The last gear stage in the drive that swings a satellite's gyro must turn at one third of its pinion's speed.

- The pinion has 19 teeth of module 1, 20° pressure angle, and runs 38 mm from this gear's axis.
- Datum: the face of the lock nut that clamps this part. The pinion's teeth reach from 1 mm before that face to 13 mm beyond it.
- The shaft is 30 mm in diameter. Its 6 mm wide key stands up to 17.5 mm from the axis.
- A bearing's inner ring, 40 mm bore and about 49 mm outside, lies 22 mm from the datum. The nut's clamping force must reach it through this part.
- Torque on the gear: 23 N m, 34 at peak, both ways, with as little backlash as will run freely.
- Nitrogen at 1 bar, inside the satellite's sealed compartment; greased.

The yearly need is four.

One third of the speed from 19 teeth means 57, and (19 + 57) / 2 gives the 38 mm between the axes. The blank is turned from 42CrMo4 at 32 HRC, and the teeth are hobbed.

The toothed part is 12 mm wide, so the pinion overlaps it by 1 mm on each side and small axial errors cost no contact. At 34 N m the tooth force is 34 / 0.0285 = 1.2 kN. With a form factor of 0.42, the root stress is 1,193 / (12 x 1 x 0.42) = 237 MPa, well within this steel. The teeth are cut 0.02 mm thin, for running clearance without much lost motion.

A hub 48 mm across carries on to 22 mm. It lands on the bearing's inner ring and stays clear of the outer one, so gear and spacer are one piece. The keyway runs right through and is 0.3 mm deeper than the key.

The model, in build123d:

```python
"""Drive gear."""

from math import atan, cos, pi, radians, sin, sqrt, tan
from build123d import *

LEAD_IN = 0.5
REAR_BEARING_Z = 156
NECK_R = 24
MODULE = 1
GEAR_TEETH = 57
BACKLASH = 0.02
GEAR_Z = 134
GEAR_W = 12
GEAR_SEAT_R = 15
KEY = (14, 6, 6)
KEY_SEAT = 11.5


def outline(points, plane=Plane.XY):
    """A face through corners (u, v), or (u, v, radius) where they are rounded."""
    with BuildSketch(plane) as sketch:
        Polygon(*[p[:2] for p in points], align=None)
        for u, v, radius in (p for p in points if len(p) == 3):
            fillet(sketch.vertices().sort_by_distance((u, v, 0))[0], radius)
    return sketch.sketch


def turned(profile):
    revolve(outline(profile, Plane.XZ), Axis.Z)


def gear_outline(teeth, plane):
    """Involute teeth of 20 degrees, with one tooth on +x."""
    pitch = MODULE * teeth / 2
    base, root, tip = pitch * cos(radians(20)), pitch - 1.25 * MODULE, pitch + MODULE
    start = max(base, root)

    def flank(r, k, side):
        roll = sqrt(max(r / base, 1) ** 2 - 1)
        half = (pi * MODULE / 2 - BACKLASH) / (2 * pitch) + tan(radians(20)) - radians(20) - roll + atan(roll)
        return r * cos(2 * pi * k / teeth + side * half), r * sin(2 * pi * k / teeth + side * half)

    with BuildSketch(plane) as sketch:
        with BuildLine():
            for k in range(teeth):
                for side in (-1, 1):
                    ThreePointArc(*(flank(r, k, side) for r in (start, (start + tip) / 2, tip)))
                    if start > root:
                        Line(flank(root, k, side), flank(start, k, side))
                Line(flank(tip, k, -1), flank(tip, k, 1))
                Line(flank(root, k, 1), flank(root, k + 1, -1))
        make_face()
    return sketch.sketch


GEAR_L = REAR_BEARING_Z - GEAR_Z
GEAR_BLANK = [(GEAR_SEAT_R, 0), (MODULE * (GEAR_TEETH / 2 + 1), 0), (MODULE * (GEAR_TEETH / 2 + 1), GEAR_W), (NECK_R, GEAR_W), (NECK_R, GEAR_L),
              (GEAR_SEAT_R + LEAD_IN, GEAR_L), (GEAR_SEAT_R, GEAR_L - LEAD_IN)]

with BuildPart() as gear:
    turned(GEAR_BLANK)
    extrude(gear_outline(GEAR_TEETH, Plane.XY), GEAR_L, mode=Mode.INTERSECT)
    Box(KEY_SEAT + KEY[2] + 0.3, KEY[1], GEAR_L, align=(Align.MIN, Align.CENTER, Align.MIN), mode=Mode.SUBTRACT)

result = gear.part
```
